Design the moving table of a linear stage. Datum: the screw's axis, in the table's motor-side face.

It rides on two 12 mm shafts at ±18.5, level with the axis, with one ball bush, 12 × 21 × 30, on each. An 8 mm screw on the axis drives it through a brass nut at the motor side: body 10 f7, 15 long; flange 22 × 11 × 3.5, set 1.5 from one end, with two 3.5 holes 16 apart for M3 screws with heads 3 high.

The stops are flat faces 162.5 apart, and 100 of travel is needed. The nut mustn't strike them. The base lies 19 below the axis; there is room for 31 above it and 35 to each side.

Fixtures use four M4 screws, 4 deep in the top, 30 along by 40 across. They put 10 kg on the centre and push with 120 N at the top face. Up to 200 N acts along the screw. Expect some dust. Quantity: 1,000 a year.

Pitch is the danger, so the top stays low: 17 above the axis, where 120 N makes 2.0 N m. With the brief's one bush a shaft, the two would bear 2.8 N m beside the payload at rest but only 1.8 running, 0.2 short in motion. A top 2 lower would bring the pitch down to 1.8, but would open the fixtures' holes into the bush seats. So each shaft gets two bushes in line. With their middles 30 apart, the four take the 2.0 N m as 34 N each; with a quarter of the payload that is 59 N, against a rating of 410. This is one bush a shaft more than the brief has, so the lead engineer is asked to agree to the two extra. The bushes sit under the middle of the table, against 19 mm shoulders 1 from the motor-side face.

The body is 6061-T6, milled to 60 × 62 × 32. Being 62 long, it has 100.5 of travel between the stops, and it clears the base by 4. The bush seats are 21.05, for retaining compound, since a press fit would pinch the balls. About 1 mm of wall remains outside them.

The nut stands upright between the bushes in a pocket 12.5 × 24, 7 deep, which leaves its screw heads 0.5 below the face. Its 10 H7 seat is reamed through the 10.5 screw passage, in the same set-up as the bush seats, so that nut and shafts agree.

The table's M4 threads are blind, 4.5 deep, to keep dust out. Between the drilled holes and the bush seats, 0.9 mm is left. That needs flat floors, as drawn: a common 118° drill point would go 1.0 deeper and reach the seats, so the holes are finished with a flat-bottomed drill.

CAD program (FreeCAD, mm):

```python
"""Carriage. Origin: on the screw's axis in the motor-side face. Z runs along the travel, away from the motor; Y is up."""

import FreeCAD as App
import Part
from FreeCAD import Vector

WIDTH = 60
DECK = 17  # top of the carriage above the screw's axis
SHAFT_SPACING = 37
LEAD_IN = 0.3  # chamfer at the mouth of seats and threads
PITCH = {3: 0.5, 4: 0.7}
M3, M4 = 3, 4
BUSH_L = 30
BUSHES = 2  # in line on each shaft; one would bear too little pitch in motion
CARRIAGE_L = 62
CARRIAGE_BELOW = 15
BUSH_SEAT = 21.05  # room for retaining compound; a press fit would pinch the balls
BUSH_SHOULDER_L = (CARRIAGE_L - BUSHES * BUSH_L) / 2  # the bushes lie under the middle of the table
BUSH_SHOULDER_D = 19
SCREW_PASSAGE_D = 10.5
TABLE_HOLES_ALONG = 30
TABLE_HOLES_ACROSS = 40
TABLE_THREAD_L = 4.5  # the load's screws go 4 deep, at 2 N m; a longer one binds in the run-out, well above the bush
TABLE_DRILL_L = 5.6  # blind, so that no grit gets into the bores
NUT_SEAT_D = 10  # H7, centres the nut
NUT_SEAT_L = 11
NUT_POCKET_W = 12.5
NUT_POCKET_H = 24
NUT_POCKET_R = 3.5
NUT_POCKET_DEPTH = 7
NUT_THREAD_L = 7.5
NUT_DRILL_L = 9
NUT_HOLE_SPACING = 16
SHAFTS = [(side * SHAFT_SPACING / 2, 0) for side in (-1, 1)]
NUT_HOLES = [(0, side * NUT_HOLE_SPACING / 2) for side in (-1, 1)]
AWAY = Vector(0, 0, 1)  # from the motor
BACK = Vector(0, 0, -1)  # toward the motor
DOWN = Vector(0, -1, 0)


def seat(d, depth, mouth, into, lead_in=LEAD_IN):
    """The room of a flat-bottomed hole with a chamfered mouth, from the point mouth along into."""
    chamfer = Part.makeCone(d / 2 + lead_in, d / 2, lead_in, mouth, into)
    bore = Part.makeCylinder(d / 2, depth - lead_in, mouth + into * lead_in, into)
    return chamfer.fuse(bore)


carriage = Part.makeBox(WIDTH, DECK + CARRIAGE_BELOW, CARRIAGE_L, Vector(-WIDTH / 2, -CARRIAGE_BELOW, 0))

passage_l = CARRIAGE_L - NUT_POCKET_DEPTH - NUT_SEAT_L
carriage = carriage.cut(seat(SCREW_PASSAGE_D, passage_l, Vector(0, 0, CARRIAGE_L), BACK))
for x, y in SHAFTS:
    carriage = carriage.cut(seat(BUSH_SEAT, CARRIAGE_L - BUSH_SHOULDER_L, Vector(x, y, CARRIAGE_L), BACK))
    carriage = carriage.cut(Part.makeCylinder(BUSH_SHOULDER_D / 2, CARRIAGE_L, Vector(x, y, 0)))

# the nut lies below the face, which is the stop
pocket = Part.makeBox(NUT_POCKET_W, NUT_POCKET_H, NUT_POCKET_DEPTH, Vector(-NUT_POCKET_W / 2, -NUT_POCKET_H / 2, 0))
corners = [e for e in pocket.Edges if abs(e.BoundBox.ZLength - NUT_POCKET_DEPTH) < 0.01]
carriage = carriage.cut(pocket.makeFillet(NUT_POCKET_R, corners))
carriage = carriage.cut(seat(NUT_SEAT_D, NUT_SEAT_L, Vector(0, 0, NUT_POCKET_DEPTH), AWAY))
for x, y in NUT_HOLES:
    mouth = Vector(x, y, NUT_POCKET_DEPTH)
    carriage = carriage.cut(seat(M3, NUT_THREAD_L, mouth, AWAY, LEAD_IN / 2))
    carriage = carriage.cut(Part.makeCylinder((M3 - PITCH[M3]) / 2, NUT_DRILL_L, mouth, AWAY))

# M4 for the load
for x in (-TABLE_HOLES_ACROSS / 2, TABLE_HOLES_ACROSS / 2):
    for z in (-TABLE_HOLES_ALONG / 2, TABLE_HOLES_ALONG / 2):
        mouth = Vector(x, DECK, CARRIAGE_L / 2 + z)
        carriage = carriage.cut(seat(M4, TABLE_THREAD_L, mouth, DOWN))
        carriage = carriage.cut(Part.makeCylinder((M4 - PITCH[M4]) / 2, TABLE_DRILL_L, mouth, DOWN))

result = carriage.removeSplitter()
Part.show(result)
```
